- Outer side plate of a flipper, the swinging arm that carries a small track on a stair-climbing robot. It takes the pivot's torque out to the tip.
- Distances s run from the pivot toward the tip.
- Pivot hub: 24 mm boss, and a flange with four M5 threads on a 35 mm circle, at 45 degrees to the arm's line.
- Hub cover: three M3 screws on a 72 mm circle, at 60, 180 and 300 degrees.
- Block that joins this plate to the inner one: M4 threads at s = 69 and 87.
- Tension cam: 9 mm journal at s = 109.3, turned from outside.
- Tip idler: held by an M5 screw at s = 146.3, which must move 8 mm back and 2 mm on.
- Room: the taut belt's teeth pass 57 mm from the pivot and 16 mm from the idler's centre, with straight runs between.
- Torque: 45 N m at most.
- Grit, knocks and splashes.
- 200 a year.

Everything that this plate does lies in one plane, so it is a flat laser blank of 4 mm 6061-T6, countersunk and tapped afterwards.

A root disc of 41 mm radius takes the hub and the cover's screws. From it the arm tapers to a 12 mm radius at the tip, inside the belt all the way round. Fillets of 10 mm ease the joint between disc and arm.

At the tip 45 N m is 308 N. Where the arm leaves the disc, 105 mm from the idler, that makes 32 N m on a section 46 mm high: 23 MPa. Strength therefore does not set the thickness. Four millimetres leave 1.8 mm under the M4 countersinks and give the M3 threads 4 mm of depth.

The idler's slot is 5.5 mm wide and takes the screw from s = 138.3 to 148.3. The cam's journal turns in a 9.3 mm hole, open to a screwdriver.

The part in CadQuery (millimetres):

```python
"""Outer arm."""

import math
import cadquery as cq

ARM = 146.3  # flipper pivot to tip idler, with the 70-tooth belt taut
ARM_T = 4
ARM_ROOT_W = 54
ARM_TIP_R = 12
OUTER_ROOT_R = 41
SLOT_BACK, SLOT_ON = 8, 2  # the idler's travel for fitting and tensioning the belt
HUB_D = 24
HUB_PCD = 35
BLOCK_SCREW_S = (69, 87)
FORK_BACK = 24
CAM_D = 20
CAM_JOURNAL = 9
CAM_S = ARM - FORK_BACK + (SLOT_ON - SLOT_BACK - CAM_D) / 2
COVER_PCD = 72
CLEAR = {3: 3.4, 4: 4.5, 5: 5.5, 6: 6.6}
SUNK = 2.24  # ISO 10642 head, in diameters


def polar(r, degrees):
    return r * math.cos(math.radians(degrees)), r * math.sin(math.radians(degrees))


def bolt_circle(pcd, count=4, start=45):
    return [polar(pcd / 2, start + 360 * k / count) for k in range(count)]


def arm_outline(root_r, nose, tip_r, slot):
    """A root disc and a tapered arm along +x, with the idler's slot."""
    lean = math.degrees(math.asin((ARM_ROOT_W / 2 - tip_r) / nose))
    (root_x, root_y), (tip_x, tip_y) = polar(ARM_ROOT_W / 2, 90 - lean), polar(tip_r, 90 - lean)
    taper = (
        cq.Workplane("XY")
        .polyline([(root_x, -root_y), (nose + tip_x, -tip_y), (nose + tip_x, tip_y), (root_x, root_y)])
        .close()
        .extrude(ARM_T)
    )
    tip = cq.Workplane("XY").center(nose, 0).circle(tip_r).extrude(ARM_T)
    idler_slot = (
        cq.Workplane("XY")
        .center(ARM + (SLOT_ON - SLOT_BACK) / 2, 0)
        .slot2D(SLOT_ON + SLOT_BACK + slot, slot)
        .extrude(ARM_T)
    )
    return (
        cq.Workplane("XY")
        .circle(root_r)
        .extrude(ARM_T)
        .union(taper)
        .union(tip)
        .edges("|Z")
        .edges(cq.selectors.BoxSelector((0, -root_r, 0), (root_r, root_r, ARM_T)))
        .fillet(10)
        .cut(idler_slot)
    )


COVER_SCREWS = bolt_circle(COVER_PCD, 3, 60)

arm = (
    arm_outline(OUTER_ROOT_R, ARM + SLOT_ON, ARM_TIP_R, CLEAR[5])
    .faces(">Z")
    .workplane(origin=(0, 0, ARM_T))
    .hole(HUB_D + 0.2)
    .pushPoints(bolt_circle(HUB_PCD))
    .hole(CLEAR[5])
    .pushPoints(COVER_SCREWS)
    .hole(3)
    .pushPoints([(CAM_S, 0)])
    .hole(CAM_JOURNAL + 0.3)
    .pushPoints([(s, 0) for s in BLOCK_SCREW_S])
    .cskHole(CLEAR[4], SUNK * 4, 90)
)

result = arm
```
